The fine wire of a relay's coil, 0.07 mm thick, can't be soldered straight to a plug terminal. A small metal tag on the bobbin takes the wire's end and carries on to the terminal. Sideways sizes count from the coil's mid-plane, the others from the axis of the tag's hole.

- Hole in the plastic bobbin: round, 0.65 diameter, mouth at 5.0 and floor at 2.5 from the mid-plane. The tag must hold there during winding, before any solder.
- The wire's end is wrapped just outside the mouth and dip soldered.
- Terminal: a plate 0.5 thick on edge, its faces 1.05 and 1.55 in front of the hole's axis, its top edge 0.25 below that axis. It spans 5.2 to 8.6 from the mid-plane.
- The cover's wall stands at 9.1.
- Under 35 mA. Two per relay, 2,000,000 a year.

Square wire does most of the work here. Brass C260, 0.5 square, measures 0.707 over its corners, so they bite 0.03 a side into the round 0.65 hole and hold the tag while the coil is wound. The same corners grip the wrapped wire. Half the thickness is 0.25, so the tag's underside lies exactly on the terminal's top edge.

The tag runs straight out from the hole's floor at 2.5 and turns forward at 7.2, through a centreline radius of 0.9. That leaves 1.3 mm of straight pin outside the bobbin for the wire. The foot's outer side is at 7.45, well inside the cover's wall at 9.1.

The foot ends 2.0 in front of the hole's axis, 0.45 past the terminal, so solder can form a fillet on both faces. A single bend in tinned wire wastes no strip and needs only a simple tool.

The part in OpenSCAD (millimetres):

```openscad
// Coil tag. A square pin whose corners bite in the bobbin. It takes the wire's end, wrapped and dip soldered; its foot lies on the coil terminal.

$fn = 96;

TAG_T = 0.5;
TAG_R = 0.9;
TAG_ROOT = 2.5;
TAG_Y = 7.2;
TAG_L = 2.0;

// Points on an arc about c, from angle a0 to a1.
function arc(c, r, a0, a1, n = $fn / 4) =
    [for (i = [0:n]) let (a = a0 + (a1 - a0) * i / n) c + r * [cos(a), sin(a)]];

module tag() {
    bend = [TAG_R, TAG_Y - TAG_R];

    linear_extrude(height = TAG_T, center = true)
        polygon(concat(
            [[-TAG_T / 2, TAG_ROOT]],
            arc(bend, TAG_R + TAG_T / 2, 180, 90),
            [[TAG_L, TAG_Y + TAG_T / 2], [TAG_L, TAG_Y - TAG_T / 2]],
            arc(bend, TAG_R - TAG_T / 2, 90, 180),
            [[TAG_T / 2, TAG_ROOT]]
        ));
}

tag();
```
